The side plates of a bench press have inward flanges at the bottom, and the rear feet are screwed to these. This part joins the two flanges there, so that the plates can't splay or close up when the machine is dragged across a bench.

- It lies on top of the flanges, under the nuts of the foot screws. The screws are M5, 130 mm to each side of the machine's centre.
- The plates' inner faces are 142 mm from the centre, and a 3 mm inside radius runs up from each flange.
- Dragging puts up to 50 N along the part, as a pull or a push.
- Yearly need: 3,000.

A flat strip is enough, laser-cut from 2 mm DC01 and powder-coated. It is 26 mm wide and 277 mm long, so each end stops 0.5 mm short of the flange's bend radius and the strip lies flat. Two 5.5 mm holes take the foot screws, so it needs no fasteners of its own.

The middle widens to a 40 mm hub with a 13 mm eye, and a 44 × 8 mm slot lies on each side of it.

The slots leave 18 × 2 mm of steel, where a 50 N pull makes less than 2 MPa. A push is the harder case, since a thin strip can buckle. Taken at the slotted width over the whole 260 mm between screws, it would buckle at about 360 N, seven times the load.

The model, in FreeCAD:

```python
"""Cross strip."""

import FreeCAD as App
import Part
from FreeCAD import Vector

PLATE_R = 3
HALF = 142  # centre to a side plate's inner face
FOOT_Y = 130
STRIP_T, STRIP_W, STRIP_HUB, STRIP_EYE, STRIP_SLOT, STRIP_SLOT_Y = 2, 26, 40, 13, (44, 8), 68


def upright_edges(shape):
    return [e for e in shape.Edges if e.BoundBox.ZLength > STRIP_T / 2]


hub = Part.makeCylinder(STRIP_HUB / 2, STRIP_T)
hub.rotate(Vector(0, 0, 0), Vector(0, 0, 1), 90)  # keeps the seam inside the strip

length = 2 * (HALF - PLATE_R - 0.5)
strip = Part.makeBox(STRIP_W, length, STRIP_T, Vector(-STRIP_W / 2, -length / 2, 0))
strip = strip.makeFillet(3, upright_edges(strip))
strip = strip.fuse(hub).removeSplitter()
strip = strip.makeFillet(
    5, [e for e in upright_edges(strip) if 1 < abs(e.CenterOfMass.y) < STRIP_HUB / 2]
)

r = STRIP_SLOT[1] / 2
h = STRIP_SLOT[0] / 2 - r
slot = Part.Face(
    Part.Wire(
        [
            Part.LineSegment(Vector(r, -h, 0), Vector(r, h, 0)).toShape(),
            Part.Arc(Vector(r, h, 0), Vector(0, h + r, 0), Vector(-r, h, 0)).toShape(),
            Part.LineSegment(Vector(-r, h, 0), Vector(-r, -h, 0)).toShape(),
            Part.Arc(Vector(-r, -h, 0), Vector(0, -h - r, 0), Vector(r, -h, 0)).toShape(),
        ]
    )
).extrude(Vector(0, 0, STRIP_T + 2))

cutters = [Part.makeCylinder(STRIP_EYE / 2, STRIP_T + 2, Vector(0, 0, -1))]
for side in (-1, 1):
    cutters.append(slot.translated(Vector(0, side * STRIP_SLOT_Y, -1)))
    cutters.append(Part.makeCylinder(5.5 / 2, STRIP_T + 2, Vector(0, side * FOOT_Y, -1)))
strip = strip.cut(cutters)

result = strip
Part.show(result)
```
